A robot's elbow chain runs in 28 ml of oil in an open case that needs a lid, 200 a year. With x from the driven shaft toward the motor shaft and depth from the case's rim, the case's outline wraps circles of 36.5 mm radius at x 0, at x 84 and 122 (each 13 mm either side), and at x 152.4; its M3 threads lie at x -25.3 (±21.2), 25.5 (±37.3), 84 and 122 (±46) and 177.7 (±21.2), the last two also carrying a cable bridge on 4 mm spacers. The 28 mm driven shaft passes out by 4 mm through a 28 x 38 x 4 lip seal, the motor shaft stops 0.4 mm short of the rim, and an M10 x 1 filler with a sight glass must sit at the oil's level, x 112.

The lid must stay flat against oil and hold one seal square to its shaft. Its plan follows the case, about 225 x 99 mm, so the whole rim is covered. Ten 3.4 mm holes match the threads.

The seal sets the thickness. A 38 mm seat 4 mm deep, open toward the case, leaves a 1 mm lip round a 34 mm hole in a 5 mm plate. The lip stops the seal from being pushed through. Over the motor shaft the lid stays closed, since that shaft ends short of it, and one possible leak is gone.

The filler's hole lies on the centre line at x 112 mm, where the oil stands when the arm is upright.

I mill it from 6061-T6 plate, which gives a flat joint face for liquid gasket; a groove and shaped seal would need more width than the rim has to spare. For 200 a year no tool is needed.

The model, in FreeCAD:

```python
"""Elbow chain lid. The case's rim is at z = -82.5 mm; the case lies above it and the lid below."""

import math
import FreeCAD as App
import Part
from FreeCAD import Vector

LEAD = 0.5
CLEAR = {2: 2.4, 2.5: 2.9, 3: 3.4, 4: 4.5, 5: 5.5, 6: 6.6, 10: 11}


def polar(r, degrees):
    return r * math.cos(math.radians(degrees)), r * math.sin(math.radians(degrees))


def both(*points):
    """The points and their mirror images across the first axis."""
    return [(u, way * v) for u, v in points for way in ((1, -1) if v else (1,))]


ENCODER_L = 8
STATOR_Z = -9
STATOR_L = 32
HOUSING_END = STATOR_Z - STATOR_L - 4
SHIELD_END = HOUSING_END - 6

CHAIN_PITCH = 6.35
SPAN_2 = 27
SPAN_3 = 24
DRY_END = SHIELD_END - ENCODER_L
DRAIN_GAP = 6.5
CASE_Z, CASE_FLOOR, CASE_ROOM, LID_T, CASE_R, CASE_WALL = DRY_END - DRAIN_GAP, 6, 11, 5, 29.5, 7  # the chain runs in oil
CASE_CORNERS = (84, 122)
CASE_SWELL = 13
LID_END_ANGLE = 40
LID_Z = CASE_Z - CASE_FLOOR - CASE_ROOM
LID_SEAL = (28, 38, 4)
SIGHT_THREAD = (10, 1, 4.5)
SIGHT_PLUGS = {SPAN_2: (130, -19), SPAN_3: (112, 0)}


def outline(corners, r, z):
    """A face bounded by circles of radius r around the corners, taken anticlockwise, and their tangents."""
    centres = [Vector(u, v, z) for u, v in corners]
    normals, edges = [], []
    for a, b in zip(centres, centres[1:] + centres[:1]):
        along = (b - a).normalize()
        normals.append(Vector(along.y, -along.x, 0))
    for k, centre in enumerate(centres):
        start, end = centre + normals[k - 1] * r, centre + normals[k] * r
        middle = centre + (normals[k - 1] + normals[k]).normalize() * r
        after = centres[(k + 1) % len(centres)] + normals[k] * r
        edges.append(Part.Arc(start, middle, end).toShape())
        edges.append(Part.LineSegment(end, after).toShape())
    return Part.Face(Part.Wire(edges))


def rounds(points, d, z0, z1):
    return [Part.makeCylinder(d / 2, z1 - z0, Vector(u, v, z0)) for u, v in points]


def case_plan(span, z):
    corners = [(0, 0), *((x, -CASE_SWELL) for x in CASE_CORNERS), (span * CHAIN_PITCH, 0), *((x, CASE_SWELL) for x in CASE_CORNERS[::-1])]
    return outline(corners, CASE_R + CASE_WALL, z)


def lid_holes(span):
    r = CASE_R + CASE_WALL / 2
    u, v = polar(r, LID_END_ANGLE)
    return both((-u, v), (CASE_CORNERS[0] / 3 - 2.5, r + CASE_SWELL / 3), *((x, r + CASE_SWELL) for x in CASE_CORNERS), (span * CHAIN_PITCH + u, v))


span = SPAN_3
bottom = LID_Z - LID_T

lid = case_plan(span, bottom).extrude(Vector(0, 0, LID_T))

# seal seat with its lead-in
seal_d = LID_SEAL[1]
lid = lid.cut(Part.makeCylinder(seal_d / 2, LID_SEAL[2], Vector(0, 0, LID_Z - LID_SEAL[2])))
lid = lid.cut(Part.makeCone(seal_d / 2 + LEAD, seal_d / 2, LEAD, Vector(0, 0, LID_Z), Vector(0, 0, -1)))

holes = rounds([(0, 0)], seal_d - 4, bottom, LID_Z)
holes += rounds(lid_holes(span), CLEAR[3], bottom, LID_Z)
holes += rounds([SIGHT_PLUGS[span]], SIGHT_THREAD[0], bottom, LID_Z)
for hole in holes:
    lid = lid.cut(hole)

result = lid.removeSplitter()
Part.show(result)
```
